This is the cutter of a small robotic lawn mower. It turns flat above the lawn on a motor-driven hub and is replaced from below when blunt.

- Swept diameter: 250 mm.
- Speed: 3,000 rpm in either direction, so that wear can be shared.
- Drive: 0.3 N m, 0.7 N m at peak.
- Hub, from the axis of rotation: face Ø40, pilot Ø15.9 × 2 mm high, four M5 threads on Ø28, 90° apart.
- The mower advances 28 m/min; successive cuts should be under 3 mm apart.
- A root or stone may press on a tip with 50 N across the flat, without leaving a bend.
- It cuts on its lower face, in wet grass and sap, and is stored damp.
- 8,000 a year, spares apart.

At 3,000 rpm, 28 m/min is 9.3 mm per turn. Three edges would leave 3.1 mm between cuts and four leave 2.3 mm, so the blade has four arms.

The arms taper from about 50 mm at the root to 16 mm at the tip, with R12 between them. The sheet is 2 mm thick. A 50 N push at a tip, 100 mm from the root, makes 5,000 N mm over a section modulus of 33 mm³, or 150 MPa. Stainless 420 hardened to 48 HRC is far stronger and holds an edge in damp grass. Spinning adds only about 3 MPa.

Both flanks of each arm are ground at 25° over their outer 60%, so the blade cuts in either direction. A 0.2 mm land at the lower face keeps the edge from chipping.

The Ø16.1 centre hole fits the pilot, with four Ø5.5 screw holes. A compound die pierces and blanks the star; hardening and grinding follow.

CAD program (build123d, mm):

```python
"""Star blade."""

import math
from build123d import *

DRAFT = 1
CROSS = (45, 135, 225, 315)
HUB_PILOT = (16, 2)
HUB_PCD = 28
BLADE_D = 250
BLADE_T = 2
BLADE_TIP, BLADE_ROOT, BLADE_BEVEL = 16, 25, 25
UP = (Align.CENTER, Align.CENTER, Align.MIN)
CUT = Mode.SUBTRACT


def tan(degrees):
    return math.tan(math.radians(degrees))


def polar(d, angles):
    return [(d / 2 * math.cos(math.radians(a)), d / 2 * math.sin(math.radians(a))) for a in angles]


def plan(corners, z=0, inset=0):
    """A sketch of lines and tangent arcs at height z, inset from its corners."""
    if sum(a[0] * b[1] - a[1] * b[0] for a, b in zip(corners, corners[1:] + corners[:1])) < 0:
        corners = corners[::-1]
    points, arcs, edges = [Vector(x, y, z) for x, y, _ in corners], [], []
    for k, (point, (_, _, r)) in enumerate(zip(points, corners)):
        a, b = (point - points[k - 1]).normalized(), (points[(k + 1) % len(points)] - point).normalized()
        corner = point + Vector(-a.Y - b.Y, a.X + b.X) * (inset / (1 + a.dot(b)))
        r = r and max(r - inset * math.copysign(1, a.cross(b).Z), 0.5)
        leg = r * tan(a.get_angle(b) / 2)
        arcs.append((corner - a * leg, a, corner + b * leg, r))
    for k, (start, way, end, r) in enumerate(arcs):
        edges.append(Edge.make_line(arcs[k - 1][2], start))
        if r:
            edges.append(Edge.make_tangent_arc(start, way, end))
    return Face(Wire(edges))


def pegs(places, d, root, tip, mode=Mode.ADD, draft=DRAFT, on=Plane.XY):
    """Round bosses or cored holes, d across at the tip."""
    length, way = abs(tip - root), Rot(0 if tip > root else 180, 0, 0)
    with Locations(*[on.location * Pos(x, y, root) * way for x, y, *_ in places]):
        if draft:
            Cone(d / 2 + length * tan(draft), d / 2, length, align=UP, mode=mode)
        else:
            Cylinder(d / 2, length, align=UP, mode=mode)


def holes(places, d, z0, z1, on=Plane.XY):
    pegs(places, d, z0, z1, CUT, 0, on)


CENTRE = [(0, 0)]
M5_CLEAR = 5.5
HUB_SCREWS = polar(HUB_PCD, CROSS)
BLADE_REACH = math.sqrt((BLADE_D / 2) ** 2 - (BLADE_TIP / 2) ** 2)
BLADE_LAND, BLADE_EDGE = 0.2, 0.6  # land left at the edge; share of each flank that is ground


def quarter(point, k):
    x, y = point
    return [(x, y), (-y, x), (-x, -y), (y, -x)][k]


STAR = [(*quarter(p, k), r) for k in range(4) for p, r in (((BLADE_REACH, -BLADE_TIP / 2), 1), ((BLADE_REACH, BLADE_TIP / 2), 1), ((BLADE_ROOT, BLADE_ROOT), 12))]


def blade_edges(short=0):
    """Both flanks of each arm, with the metal on their left."""
    tip, root = Vector(BLADE_REACH, BLADE_TIP / 2), Vector(BLADE_ROOT, BLADE_ROOT)
    a, b = tip + (tip - root) * 0.05, tip + (root - tip) * BLADE_EDGE - (root - tip).normalized() * short
    return [(quarter(p, k), quarter(q, k)) for k in range(4) for p, q in (((a.X, a.Y), (b.X, b.Y)), ((b.X, -b.Y), (a.X, -a.Y)))]


with BuildPart() as blade:
    extrude(plan(STAR), BLADE_T, dir=(0, 0, 1))
    holes(CENTRE, HUB_PILOT[0] + 0.1, 0, BLADE_T)
    holes(HUB_SCREWS, M5_CLEAR, 0, BLADE_T)
    for a, b in blade_edges():
        way = Vector(b) - Vector(a)
        on = Plane((*a, BLADE_LAND), x_dir=Vector(0, 0, 1).cross(way), z_dir=way)
        extrude(on * plan([(-0.3, -0.3 * tan(BLADE_BEVEL), 0), (BLADE_T / tan(BLADE_BEVEL), BLADE_T, 0), (-0.3, BLADE_T, 0)]), way.length, dir=on.z_dir, mode=CUT)

result = blade.part
```
